- Backbone of a gripper that lifts a string of twelve solar half cells, pitch 85 mm, and carries the vacuum to its cups.
- Positions along it are from the middle. Above: an adapter plate with four M6 screws at ±135 and ±180, and two 8 mm locating pins, reaching 14 mm down: a round one at −100, and at +80 a diamond pin that bears only across the bar.
- Below: eight cup holders, 22 mm wide, each with one M6, at ±42.5, ±212.5, ±297.5 and ±467.5. They should move for other cell sizes.
- One ejector with an M8 x 1 thread makes the vacuum, and sixteen M5 hose fittings take it to the cups. Flow up to 24 l/min.
- Both ends are closed by caps.
- The whole gripper should weigh about 5 kg. 400 a year.

One extruded section can be beam, rail and air duct at once. It is 30 mm wide and 60 high, with six T-slots of 8 mm. The holders and the adapter are held by sliding nuts, so the cups can move to another pitch. A closed chamber in the middle, 22 x 18 mm, carries the vacuum. Its side wall is 4 mm, so an M5 or M8 x 1 thread tapped between the side slots opens straight into it.

The bar is sawn to 1,020 mm, the length of twelve pitches. Two round channels above and below the chamber are tapped M8 at the ends for the caps.

Slot nuts clamp but don't locate, so two 8 mm holes are reamed from above for the pins. They stand at unequal distances from the middle, and the bar fits only one way round. 6063-T6 extrudes cleanly into such a section.

CAD program (build123d, mm):

```python
"""Bar."""

from math import radians, tan
from build123d import *

PITCH = {3: 0.5, 4: 0.7, 5: 0.8, 6: 1, 8: 1.25, 10: 1.5, 16: 2}
POINT, JIG_POINT = 140, 118  # carbide drills, and the twist drills of the jigs
ADAPTER_L = 400
BAR_PIN_X = (-100, 80)
BAR_PIN_D = 8
BAR_PIN_L = 28
BAR_L = 1020
BAR_W = 30
BAR_H = 60
BAR_SLOT = 8.2
BAR_LIP = 2.2
BAR_CORE = 6.8
HOLDER_PITCH = 85
HOLDER_AT = (0.5, 2.5, 3.5, 5.5)
EJECTOR_AT = 415
FITTING_SHIFT = (24, 56)


def revolved(profile, plane=Plane.XY, arc=360):
    """A profile of (radius, height) turned about the plane's normal."""
    section = Face(Wire.make_polygon([(r, 0, z) for r, z in profile]))
    return plane.location * Solid.revolve(section, arc, Axis.Z)


def facing(way, x=0, y=0, z=0):
    """A plane through a point that looks along X, Y or Z, either way."""
    normal = {"+X": (1, 0, 0), "-X": (-1, 0, 0), "+Y": (0, 1, 0), "-Y": (0, -1, 0), "+Z": (0, 0, 1), "-Z": (0, 0, -1)}[way]
    return Plane((x, y, z), x_dir=(0, 1, 0) if "X" in way else (1, 0, 0), z_dir=normal)


def cut_at(plane, spots, tool):
    add([plane.location * Pos(*spot) * tool for spot in spots], mode=Mode.SUBTRACT)


def point(d, depth, angle=POINT):
    return [(d / 2, -depth), (0, -depth - d / 2 / tan(radians(angle / 2)))]


def pin_hole(plane, spots, d, depth):
    """Drilled in a jig, and reamed to its floor."""
    cut_at(plane, spots, revolved([(0, 1), (d / 2, 1), (d / 2, -depth), *point(d - 0.2, depth, JIG_POINT)]))


def tapped(plane, spots, m, depth, pitch=None, drill=None, angle=POINT):
    pitch = pitch or PITCH[m]
    core = round(m - pitch + 0.01, 1)
    cut_at(plane, spots, revolved([(0, 1), (m / 2, 1), (m / 2, -depth), (core / 2, -depth), *point(core, drill or depth + 2 * pitch, angle)]))


HOLDER_X = sorted(side * k * HOLDER_PITCH for k in HOLDER_AT for side in (1, -1))
FITTING_X = [x + FITTING_SHIFT[1] if abs(x) < ADAPTER_L / 2 else x + FITTING_SHIFT[0] * (1 if x > 0 else -1) for x in HOLDER_X]
BAR_PIN_SPOTS = [(x, 0) for x in BAR_PIN_X]
CORE_SPOTS = [(0, BAR_H / 4), (0, -BAR_H / 4)]
T_SLOT = [(BAR_SLOT / 2, 0), (BAR_SLOT / 2, BAR_LIP), (8.2, BAR_LIP), (8.2, 4.2), (3.6, 9)]  # across, deep
BAR_CHAMBER = [(11, -3.8), (11, 3.8), (5.5, 9), (-5.5, 9), (-11, 3.8), (-11, -3.8), (-5.5, -9), (5.5, -9)]  # carries the vacuum


def bar_outline():
    """A 30 x 60 profile with six slots of 8."""
    slot, points = [(-u, v) for u, v in T_SLOT] + T_SLOT[::-1], []
    for angle, reach, half, centres in ((0, BAR_W / 2, BAR_H / 2, (-BAR_H / 4, BAR_H / 4)), (90, BAR_H / 2, BAR_W / 2, (0,))):
        side = [(reach, 1 - half), *[(reach - v, c + u) for c in centres for u, v in slot], (reach, half - 1)]
        points += [(-b, a) if angle else (a, b) for a, b in side]
    return points + [(-a, -b) for a, b in points]


with BuildPart() as bar:
    with BuildSketch(Plane.YZ):
        Polygon(*bar_outline(), align=None)
        Polygon(*BAR_CHAMBER, align=None, mode=Mode.SUBTRACT)
        with Locations(*CORE_SPOTS):
            Circle(BAR_CORE / 2, mode=Mode.SUBTRACT)
    extrude(amount=BAR_L / 2, both=True)
    for way, side in (("+", 1), ("-", -1)):
        tapped(facing(way + "X", side * BAR_L / 2), CORE_SPOTS, 8, 20)
        tapped(facing(way + "Y", y=side * BAR_W / 2), [(x, 0) for x in FITTING_X], 5, 6)
    tapped(facing("-Y", EJECTOR_AT, -BAR_W / 2), [(0, 0)], 8, 7, 1)
    pin_hole(facing("+Z", z=BAR_H / 2), BAR_PIN_SPOTS, BAR_PIN_D, BAR_PIN_L / 2 + 1)

result = bar.part
```
